- It holds add-on modules beside a small indoor robot, one at the front and one at the rear.
- Datum: middle of the robot's left side face, at the tier's foot; x to the rear, y outward, z up.
- The side face is 60 mm high and flat from x −80 to 80; 20 mm corner radii beyond make it 200 mm long in all. It has M3 threads at x ±50, z 20 and 40, and 5.3 mm peg holes, 4 deep, at z 30; the rear one is 1 mm longer along x.
- Its 6 mm holes at x ±10 and ±70 and its 10 × 25 mm slots at x ±30 stay open.
- Modules mount at x −100 and x 105: M5 screws on 32 mm (y) by 40 mm (z), centred on y 30, z 50. The rear one needs captive nuts and a rest under it.
- The front module also needs a 25 mm opening, 17 mm between flats, 20 mm ahead of its mount.
- A wheel turns from y 9 to 25, below z 2, with its axle at x 48.
- Loads: 0.1 kg a module; 14 N while a front mount is driven against a wall, which the 2.1 kg robot may first hit at 0.6 m/s.
- The workshop's own printer takes 250 mm. Five a year.

From the front opening to the end of the rear channel this piece is 280 mm long. On a 250 mm square bed it fits only cornerwise, 237 mm each way, and whichever way up it lies, its ledge and other parts would hang over support. A joint would fall in the side plate that carries the load, so it is sintered in one piece in PA12.

A 5 mm plate, 60 mm high, lies against the robot. A steady 14 N push, 30 mm out from it, bends it with 420 N mm, or about 2 MPa where the open holes leave 48 mm of its height. The first hit is harder. The 45 mm of plate ahead of the screws lets the mount give 1 mm for about 26 N, so 2.1 kg at 0.6 m/s peaks at up to 0.6 × √(26 000 × 2.1) = 140 N. That makes 4200 N mm and 21 MPa, where sintered PA12 breaks at about 45 MPa. The webs at both ends are 60 × 80 mm, and 15 mm radii lead the plate's top edge up into them.

In front, a box 20 mm deep, open above and below, carries the shaped opening in a collar. At the rear, two flanges reach back 55 mm and a ledge between them supports the module. Four bosses ahead of the rear web hold M5 nuts. Small loops on the outer flange take cable ties.

Two pegs locate the carrier. Its four M3 heads sit in 6 mm counterbores over 2.5 mm of material.

The model, in CadQuery:

```python
"""Left carrier.

The origin is the robot's middle at the tier's foot: the side face is at y = -70, and outward is -y.
"""

import math

import cadquery as cq

M3_HOLE, M5_HOLE = 3.5, 5.5
NUTS = {5: (8, 4)}  # thread: across flats, height
LEAD_IN = 0.5
NUT_PLAY = 0.05
PEG_D = 5
PEG_L = 3
BODY_L = 200
BODY_W = 140
TIER_H = 60
FRONT_X, REAR_X, SIDE_Y = -BODY_L / 2, BODY_L / 2, BODY_W / 2
GRID_D = 6  # the walls' holes, for M5
SIDE_HOLE_XS, SIDE_HOLE_ZS = (-70, -50, -10, 10, 50, 70), (20, 40)
SIDE_SLOT_XS, SIDE_SLOT = (-30, 30), (25, 10)
CARRIER_SCREW_XS, CARRIER_SEAT_T = (SIDE_HOLE_XS[1], SIDE_HOLE_XS[-2]), 2.5
CARRIER_T, WEB_W, WEB_H, WEB_R, BLEND_R, BLEND_STEP = 5, 60, 80, 10, 15, 0.5
WEB_Y, WEB_Z = SIDE_Y + WEB_W / 2, 50
WEB_PITCH, WEB_BORE, WEB_WINDOW = (32, 40), 11, (30, 15)
NUT_BOSS_D = 14
NUT_BOSS_H = 5
BOX_H = 40
COLLAR_D = 34
COLLAR_BORE = 25
COLLAR_FLATS = 17
LEFT_BOX = 20
LEFT_CHANNEL = 55
LEDGE_SHORT, LEDGE_T, LEDGE_HOLE_X = 15, 5, 10
LEFT_LEDGE_Z = 45
EYE_X, EYE_SIZE, EYE_Z, EYE_HOLE_Z = 7, (6, 7, 10), 11, 9.5
LOOP_XS, LOOP_W, LOOP_OUT, LOOP_D, LOOP_BORE = (20, 40), 5, 3, 10, 5.5


def grid(pitch, centre=(0, 0)):
    """The four corners of a hole pattern."""
    return [(centre[0] + i * pitch[0] / 2, centre[1] + j * pitch[1] / 2) for i in (-1, 1) for j in (-1, 1)]


def side_plane(y):
    """Sketch x and y are the body's x and z; it faces left."""
    return cq.Workplane("XZ", origin=(0, y, 0))


def end_plane(x, y=-WEB_Y):
    """Sketch x and y are the body's y and z, from the web's centre; it faces the rear."""
    return cq.Workplane("YZ", origin=(x, y, WEB_Z))


CARRIER_SCREWS = [(x, z) for x in CARRIER_SCREW_XS for z in SIDE_HOLE_ZS]
CARRIER_PEGS = [(x, sum(SIDE_HOLE_ZS) / 2) for x in CARRIER_SCREW_XS]

inner, outer, middle = -SIDE_Y, -(SIDE_Y + WEB_W), -WEB_Y
blend_x = FRONT_X + CARRIER_T
box_x = FRONT_X - LEFT_BOX

# side plate
plate = (
    side_plane(inner)
    .moveTo((blend_x + REAR_X) / 2, (TIER_H + BLEND_R) / 2)
    .rect(REAR_X - blend_x, TIER_H + BLEND_R)
    .extrude(CARRIER_T)
    .pushPoints([((blend_x + REAR_X) / 2, TIER_H + BLEND_R)])
    .slot2D(REAR_X - blend_x - 2 * BLEND_STEP, 2 * BLEND_R)
    .cutBlind(CARRIER_T)
    .pushPoints([(x, z) for x in SIDE_HOLE_XS if x not in CARRIER_SCREW_XS for z in SIDE_HOLE_ZS])
    .circle(GRID_D / 2)
    .cutBlind(CARRIER_T)
    .pushPoints([(x, TIER_H / 2) for x in SIDE_SLOT_XS])
    .slot2D(*SIDE_SLOT, angle=90)
    .cutBlind(CARRIER_T)
    .copyWorkplane(side_plane(inner - CARRIER_T))
    .pushPoints(CARRIER_SCREWS)
    .cboreHole(M3_HOLE, GRID_D, CARRIER_T - CARRIER_SEAT_T)  # four holes have a seat for a sunk screw head
)
pegs = (
    side_plane(inner)
    .pushPoints(CARRIER_PEGS)
    .circle(PEG_D / 2)
    .extrude(-PEG_L)
    .faces(">Y")
    .edges()
    .chamfer(LEAD_IN)
)

# front web
front_web = (
    end_plane(FRONT_X)
    .moveTo(0, WEB_H / 2 - WEB_Z)
    .rect(WEB_W, WEB_H)
    .extrude(CARRIER_T)
    .edges("|X and <Y")
    .fillet(WEB_R)
    .moveTo(0, 0)
    .rect(*WEB_WINDOW)
    .cutBlind(CARRIER_T)
    .moveTo(0, 0)
    .circle(COLLAR_BORE / 2)
    .cutBlind(CARRIER_T)
    .pushPoints(grid(WEB_PITCH))
    .circle(M5_HOLE / 2)
    .cutBlind(CARRIER_T)
    .rarray(1, WEB_PITCH[1], 1, 2)
    .circle(WEB_BORE / 2)
    .cutBlind(CARRIER_T)
)

# box and collar
box = (
    cq.Workplane(origin=(FRONT_X - LEFT_BOX / 2, middle, WEB_Z))
    .box(LEFT_BOX, WEB_W, BOX_H)
    .cut(
        cq.Workplane(origin=(FRONT_X - (LEFT_BOX - CARRIER_T) / 2, middle, WEB_Z))
        .box(LEFT_BOX - CARRIER_T, WEB_W - 2 * CARRIER_T, BOX_H)
    )
)
collar = end_plane(box_x).circle(COLLAR_D / 2).extrude(-CARRIER_T)
collar_bore = (
    end_plane(box_x)
    .circle(COLLAR_BORE / 2)
    .extrude(CARRIER_T, both=True)
    .intersect(
        cq.Workplane(origin=(box_x, middle, WEB_Z)).box(2 * CARRIER_T, COLLAR_FLATS, COLLAR_D)
    )
)
box = box.union(collar).cut(collar_bore)

# rear web: four bosses, each with a pocket for an M5 nut
rear_web = (
    end_plane(REAR_X)
    .moveTo(0, WEB_H / 2 - WEB_Z)
    .rect(WEB_W, WEB_H)
    .extrude(CARRIER_T)
    .moveTo(0, 0)
    .rect(*WEB_WINDOW)
    .cutBlind(CARRIER_T)
    .rarray(1, WEB_PITCH[1], 1, 2)
    .circle(WEB_BORE / 2)
    .cutBlind(CARRIER_T)
    .pushPoints(grid(WEB_PITCH))
    .circle(NUT_BOSS_D / 2)
    .extrude(-NUT_BOSS_H)
    .copyWorkplane(end_plane(REAR_X - NUT_BOSS_H))
    .pushPoints(grid(WEB_PITCH))
    .circle(M5_HOLE / 2)
    .cutBlind(NUT_BOSS_H + CARRIER_T)
)
nut_r = (NUTS[5][0] / 2 + NUT_PLAY) / math.cos(math.pi / 6)  # play for the nut
for y, z in grid(WEB_PITCH):
    corners = [
        (y + nut_r * math.sin(k * math.pi / 3), z + nut_r * math.cos(k * math.pi / 3)) for k in range(6)
    ]
    rear_web = rear_web.cut(
        end_plane(REAR_X - NUT_BOSS_H).polyline(corners).close().extrude(NUTS[5][1])
    )

# rear channel with ledge
flange = (
    side_plane(inner)
    .moveTo(REAR_X + LEFT_CHANNEL / 2, WEB_H / 2)
    .rect(LEFT_CHANNEL, WEB_H)
    .extrude(CARRIER_T)
    .edges("|Y and >X")
    .fillet(WEB_R)
)
outer_flange = flange.translate((0, CARRIER_T - WEB_W, 0))
ledge = (
    cq.Workplane(origin=(REAR_X + CARRIER_T, middle, LEFT_LEDGE_Z - LEDGE_T))
    .box(LEFT_CHANNEL - LEDGE_SHORT, WEB_WINDOW[0], LEDGE_T, centered=(False, True, False))
    .pushPoints([(LEDGE_HOLE_X - CARRIER_T, 0)])
    .circle(M3_HOLE / 2)
    .cutBlind(LEDGE_T)
)

eyes = (
    end_plane(REAR_X + EYE_X - EYE_SIZE[0] / 2, outer - EYE_SIZE[1] / 2)
    .pushPoints([(0, -EYE_Z), (0, EYE_Z)])
    .rect(EYE_SIZE[1], EYE_SIZE[2])
    .extrude(EYE_SIZE[0])
    .pushPoints([(0, -EYE_HOLE_Z), (0, EYE_HOLE_Z)])
    .circle(M3_HOLE / 2)
    .cutBlind(EYE_SIZE[0])
)

left = (
    plate.union(pegs)
    .union(front_web)
    .union(box)
    .union(rear_web)
    .union(flange)
    .union(outer_flange)
    .union(ledge)
    .union(eyes)
)

for x in LOOP_XS:  # loops for cable ties
    loop = (
        end_plane(REAR_X + x, outer)
        .slot2D(2 * LOOP_OUT + LOOP_D, LOOP_D)
        .slot2D(2 * LOOP_OUT + LOOP_BORE, LOOP_BORE)
        .extrude(LOOP_W)
        .cut(end_plane(REAR_X + x).rect(WEB_W, WEB_H).extrude(LOOP_W))
    )
    left = left.union(loop)

result = left
```
